Each arm of a four-rotor aircraft is a square tube held at its root in a split clamp. This piece is the clamp's lower half. Measure from the clamp's centre on the frame plate, x outward along the arm.

Requirements:
- Sit on the plate and hold the tube's underside 4 mm above it. The tube is 28 mm square, at most 28.3, with 1 mm walls of 6061-T6.
- Stop the arm as it slides in: the bush on its end must come to rest at x = -12. The bush shows a rim 2.4 mm wide round the mouth, which begins 0.3 mm inside the tube's outline, and cables leave through the middle.
- Four M3 screws rise through the plate at (±7, ±17.3) into the upper half, whose lower face is 18.5 mm above the plate. The screws must squeeze the tube.
- Rotor thrust brings 6.8 N m; a hard landing up to 114 N m for a moment.
- Low weight; 120 a year.

A block of 6061-T6 is milled from the channel's side, then turned over and faced. The channel is 28.4 mm wide, so the widest tube still drops in.

The saddle is 17.5 mm high. That leaves 1 mm to the upper half, so the screws load the tube and never close the gap.

A tongue at the inner end stands 3 mm above the channel's floor and 12 mm wide. It catches the bush's lower rim, which the liner described below makes 3 mm wide, so the whole mouth stays open for the cables.

The body is 24 mm long and 41 mm wide, which leaves about 1.5 mm outside each screw hole. To save weight, the floor has a 14 x 20 mm window, narrower than the tube, so the tube's side walls still rest on metal. Round notches between the screws leave 2 mm beside the channel. Flight loads are small for this section; the landing moment presses hard on the floor's inner end and needs a drop test.

With the tube alone, the clamp would be too short for that landing. The pressure rises toward both ends of its 24 mm, so the two forces act 16 mm apart: 114 N m / 0.016 m = 7.1 kN each. That would put up to 590 MPa on the tube's two 1 mm walls, which yield at about 276 MPa, and the arm's root would crush. The bush's designer is therefore asked to make it a liner of 6061-T6, 25.4 mm square outside and 30 mm long with 2 mm walls, bonded into the tube. It keeps the bush's collar and rounded mouth; its rim is 3 mm wide, so the tongue covers none of the mouth. Its bore of 21.4 mm is wider than the floor's window, so its side walls rest on metal too. With 3 mm of metal on each side the peak falls to about 200 MPa. The liner adds about 15 g to each arm. Until it is fitted, the arm's root does not stand the hard landing.

The outer of the two forces lifts the upper half at x = 8, which puts 7.1 kN x 15 / 14 / 2 = 3.8 kN on each of the two outer screws. An M3 screw of class 8.8 holds only 2.9 kN, so the four are of class 12.9, which hold 4.9 kN each. The drop test must be done with the liner and these screws in place.

The model, in FreeCAD:

```python
"""Root saddle."""

import math

import FreeCAD as App
import Part
from FreeCAD import Vector

ARM_Z = 97
CLEAR = {2: 2.4, 2.2: 2.6, 2.5: 2.9, 3: 3.4}  # clearance holes by screw size
TUBE = 28
TUBE_LOW = ARM_Z - TUBE / 2
PLATE_T = 1.5
LOWER_Z = 77.5
DECK_Z = LOWER_Z + PLATE_T
CLAMP_L = 24
CLAMP_W = 41
CLAMP_SLIT = 1
CLAMP_HOLES = [(x, y) for x in (-7, 7) for y in (-17.3, 17.3)]  # for M3 screws of class 12.9
CLAMP_NOTCH = 7
SADDLE_WINDOW = (14, 20)
TUBE_STOP = (2.5, 12, 3)  # length, width, height: the arm slides home against it
ROOT_CHANNEL = TUBE + 0.4
STOP_FILLET = 3.2


def block(x, y, z):
    """A box between pairs of limits."""
    return Part.makeBox(x[1] - x[0], y[1] - y[0], z[1] - z[0], Vector(x[0], y[0], z[0]))


def about(size):
    return -size / 2, size / 2


def rounded(length, width, radius, height):
    """A centred plate with round corners."""
    plate = block(about(length), about(width), (0, height))
    corners = [e for e in plate.Edges if abs(e.Vertexes[0].Z - e.Vertexes[1].Z) > height / 2]
    return plate.makeFillet(radius, corners)


def bores(points, d, span):
    """Round cutters at the points, between two heights."""
    return [Part.makeCylinder(d / 2, span[1] - span[0], Vector(x, y, span[0])) for x, y in points]


def stop_foot(height):
    """The base under the tube stop, with hollow flanks that run into the clamp's side."""
    long, wide, _ = TUBE_STOP
    side = -CLAMP_L / 2
    tip = side - long
    # each flank's arc is tangent to the side and ends at the stop's corner
    r = STOP_FILLET
    angle = math.acos((r - long) / r)
    cx, cy = side - r, wide / 2 + r * math.sin(angle)
    mx, my = cx + r * math.cos(angle / 2), cy - r * math.sin(angle / 2)
    outline = Part.Wire([
        Part.Arc(Vector(side, -cy, 0), Vector(mx, -my, 0), Vector(tip, -wide / 2, 0)).toShape(),
        Part.LineSegment(Vector(tip, -wide / 2, 0), Vector(tip, wide / 2, 0)).toShape(),
        Part.Arc(Vector(tip, wide / 2, 0), Vector(mx, my, 0), Vector(side, cy, 0)).toShape(),
        Part.LineSegment(Vector(side, cy, 0), Vector(side, -cy, 0)).toShape(),
    ])
    return Part.Face(outline).extrude(Vector(0, 0, height))


height, floor = ARM_Z - CLAMP_SLIT / 2 - DECK_Z, TUBE_LOW - DECK_Z
long, wide, high = TUBE_STOP
notches = [(0, y) for y in about(CLAMP_W - 1.6)]

saddle = rounded(CLAMP_L, CLAMP_W, 2, height)
saddle = saddle.cut(bores(notches, CLAMP_NOTCH, (0, height)))
saddle = saddle.cut(block(about(2 * CLAMP_L), about(ROOT_CHANNEL), (floor, height)))
saddle = saddle.fuse(stop_foot(floor)).removeSplitter()
stop = block((-CLAMP_L / 2 - long, -CLAMP_L / 2), about(wide), (floor, floor + high))
saddle = saddle.fuse(stop).removeSplitter()
saddle = saddle.cut(rounded(*SADDLE_WINDOW, 4, floor))
saddle = saddle.cut(bores(CLAMP_HOLES, CLEAR[3], (0, height)))

result = saddle.removeSplitter()
Part.show(result)
```
